- Switch panel at the rear of a mobile robot, seen through an arched opening in its hood.
- Datum: the panel's middle, and the underside of the shelf behind it. Distances run along each half, seen from outside.
- Units on the shelf face 10° outward on both sides, so the two halves do too.
- The opening is up to 588 mm wide at the shelf and 44 mm high. The hood's inside is 52 mm up.
- Left: power button (19 mm) at 36 mm, 23 mm up; loudspeaker, 90 × 26 mm, at 111 mm, 20 mm up.
- Right: key switch (22 mm) at 36 mm and the isolator's 34 mm knob at 111 mm, both 23 mm up.
- The shelf has M4 nuts at 258 and 284 mm on each side, 34 mm up, hidden by the hood.
- Finger pressure 30 N. Indoor dust. 300 a year.

Two flat halves at a shallow angle mean one bend, so the panel is 2 mm aluminium sheet, laser-cut with all its holes and folded once in the middle.

Each half is 300 mm long, which just covers the opening's foot. At 49 mm high it laps behind the arch by 5 mm and stays 3 mm under the hood.

Holes of 19.25 and 22.25 mm fit the power button and key switch. The isolator stands on the shelf, so its knob only passes through, with 0.5 mm all round. Nine upright slots of 22 × 4 mm let the sound out and are narrow enough to keep fingers off the loudspeaker.

Only the four outer screws hold the panel. The fold makes it a flat arch, which stiffens it; a 30 N push on a button still bends the sheet by roughly 1 mm. That is acceptable for switches used a few times a day.

The part in CadQuery (millimetres):

```python
"""Rear fascia. Its outside faces -y; the brief's datum, the panel's middle at the shelf's underside, is at x = 0, y = -625, z = 188."""

import math
import cadquery as cq

CLEAR = {3: 3.4, 4: 4.5, 5: 5.5, 6: 6.6, 8: 9}
SIDES = (-1, 1)
HOOD_Z = 188
SHEET = 2
FASCIA_Y, FASCIA_TOE, FASCIA_WING, FASCIA_TOP = 625, 10, 300, 237
FASCIA_SCREWS, FASCIA_SCREW_Z = (258, 284), 222  # along each wing, behind the hood
CAMERA_AT = 111
CAMERA_Z = 208
STOP_HOLE = 22.25
RESET_HOLE = 19.25
SWITCHES_Z, SWITCHES_AT, KNOB_D = 211, 36, 34  # isolator, power button and brake release stand in the rear fascia


def tan(degrees):
    return math.tan(math.radians(degrees))


def wing_place(side, along, z):
    """On the outer face of the fascia's left or right wing."""
    way = cq.Vector(side, tan(FASCIA_TOE), 0).normalized()
    return cq.Plane(
        origin=cq.Vector(0, -FASCIA_Y, z) + way * along,
        xDir=way * side,
        normal=(side * tan(FASCIA_TOE), -1, 0),
    )


def drilled(body, places, d):
    """Right through the sheet."""
    for place in places:
        body = body.cut(cq.Workplane(place).circle(d / 2).extrude(-SHEET))
    return body


FASCIA_PLACES = [wing_place(s, along, FASCIA_SCREW_Z) for s in SIDES for along in FASCIA_SCREWS]
CAMERA_PLACES = [wing_place(s, CAMERA_AT, CAMERA_Z) for s in SIDES]
ISOLATOR_PLACE = wing_place(1, CAMERA_AT, SWITCHES_Z)
POWER_PLACE = wing_place(-1, SWITCHES_AT, SWITCHES_Z)
RELEASE_PLACE = wing_place(1, SWITCHES_AT, SWITCHES_Z)


def fascia_blank():
    left, right = [wing_place(s, FASCIA_WING, 0) for s in SIDES]
    outer = [left.origin, cq.Vector(0, -FASCIA_Y), right.origin]
    inner = [
        right.toWorldCoords((0, 0, -SHEET)),
        cq.Vector(0, -FASCIA_Y + SHEET / math.cos(math.radians(FASCIA_TOE))),
        left.toWorldCoords((0, 0, -SHEET)),
    ]
    fascia = (
        cq.Workplane("XY", origin=(0, 0, HOOD_Z))
        .polyline([(p.x, p.y) for p in outer + inner])
        .close()
        .extrude(FASCIA_TOP - HOOD_Z)
    )
    # the bend, inside and then outside
    fascia = fascia.edges("|Z").edges("<<Y[-2]").fillet(SHEET)
    fascia = fascia.edges("|Z").edges("<Y").fillet(2 * SHEET)
    return drilled(fascia, FASCIA_PLACES, CLEAR[4])


def make_rear_fascia():
    # slots for the speaker
    slots = cq.Workplane(CAMERA_PLACES[0]).rarray(9, 1, 9, 1).slot2D(22, 4, 90).extrude(-SHEET)
    fascia = fascia_blank().cut(slots)
    for at, d in ((ISOLATOR_PLACE, KNOB_D + 1), (POWER_PLACE, RESET_HOLE), (RELEASE_PLACE, STOP_HOLE)):
        fascia = drilled(fascia, [at], d)
    return fascia


result = make_rear_fascia()
```
